A slipping clutch protects the gears that turn a boat's wing. This plate passes a spring's force to the clutch's lower friction ring and must not let a slipping wheel turn the spring or its nut.

- Shaft: 30 mm diameter, with one keyway 8 mm wide and 4 mm deep. The plate slides along it as the clutch is set.
- Friction ring: 64 mm outside, 42 mm inside, on one face.
- Disc spring: its 63 mm rim presses on the other face with 2,350 N.
- The plate lies in a recess of 68 mm diameter.
- The clutch slips at 32 N m; half of that acts on this plate.
- Slow, rare slipping. Damp air inside a hull, no maintenance for three months.
- Ten a year.

Half the slip torque, 16 N m, has to reach the shaft through the plate itself. A single tongue in its bore does this. It is 7.7 mm wide, so it slides in the 8 mm keyway, and stops 0.4 mm short of the keyway's floor.

At about 13 mm radius the tongue carries 16 / 0.013 = 1,230 N. Roughly 12 mm² of its flank bears, which makes about 100 MPa, half of what annealed 316 yields at. The steel also keeps its friction face free of rust.

The plate is 64 mm across, to back the whole friction ring and the spring's rim, and clears the recess by 2 mm all round. Spring and ring press almost opposite each other, so 4 mm of thickness sees little bending. The bore is 30.4 mm.

Everything lies in one flat outline, so it is laser-cut from sheet, deburred and passivated.

The model, in build123d:

```python
"""Pressure plate. Its tongue lies in the shaft's keyway, so that a slipping wheel can't turn spring and nut."""

from build123d import *

SEAT_D = 30
KEY_W = 8
KEY_H = 7
KEY_DEPTH = 4
CLUTCH_D = 64
PRESSURE_T = 4

with BuildPart() as plate:
    with BuildSketch():
        Circle(CLUTCH_D / 2)
        Circle(SEAT_D / 2 + 0.2, mode=Mode.SUBTRACT)
        with Locations((SEAT_D / 2 - KEY_DEPTH + 0.4, 0)):
            Rectangle(KEY_H, KEY_W - 0.3, align=(Align.MIN, Align.CENTER))
    extrude(amount=PRESSURE_T)

result = plate.part
```
